- Cushions the end of an overlong stroke in an air-driven diaphragm pump, mostly when it runs dry.
- It rides on an 18 mm shaft, over two spanner flats 16 mm apart, against a flat metal hub 29 mm across.
- Datum: the hub's face at mid-stroke. A flat aluminium wall with a 20 mm hole for the shaft lies 21 mm from it. A 9.5 mm air hole in this wall, 20 mm from the shaft's axis, must stay open.
- Normal strokes reach 12 mm from the middle and must not touch. The hub must be stopped before 17 mm, where a valve pin runs out of travel.
- A 5 mm valve pin works 39 mm from the shaft's axis; keep clear of it.
- By the time it lands, the air has changed over, so it takes the blow of the moving parts and no steady thrust.
- Surroundings: compressed air with some oil and water.
- 10,000 a year, two per pump.

A plain flat ring is enough, and that can be punched from polyurethane sheet with a steel-rule die. At 95 Shore the material is tough and stands oil. It must be a polyether grade, as the polyester ones break down in water.

Thickness sets where the stroke ends. 6 mm lands 21 - 6 = 15 mm from the middle: 3 mm beyond a normal stroke and 2 mm before the pin runs out, which leaves some room for the ring to compress.

The bore is 17.5 mm, half a millimetre under the shaft, so the ring is stretched on and stays against the hub without a fastener. It grips on the shaft's round sides, between the flats. The outside is 30 mm, about the hub's own width, so the hub backs the ring almost to its edge. It lands on a band 5 mm wide round the 20 mm hole. The air hole's edge lies 20 - 4.75 = 15.25 mm from the axis, and the stretched ring reaches about 15.2 mm, so it only just clears and must not be made wider. Squeezed, it bulges a little over that edge for a moment, which leaves most of the hole open. Both faces are the same, so it cannot be fitted the wrong way round.

The part in OpenSCAD (millimetres):

```openscad
// Bumper. Polyurethane of 95 Shore, stretched onto the shaft; it cushions a stroke that overruns.

$fn = 96;

BUMPER_D = 30;
BUMPER_BORE = 17.5;
BUMPER_T = 6;

eps = 0.01;

module ring(bore, outside, height) {
    difference() {
        cylinder(d = outside, h = height);
        translate([0, 0, -eps])
            cylinder(d = bore, h = height + 2 * eps);
    }
}

ring(BUMPER_BORE, BUMPER_D, BUMPER_T);
```
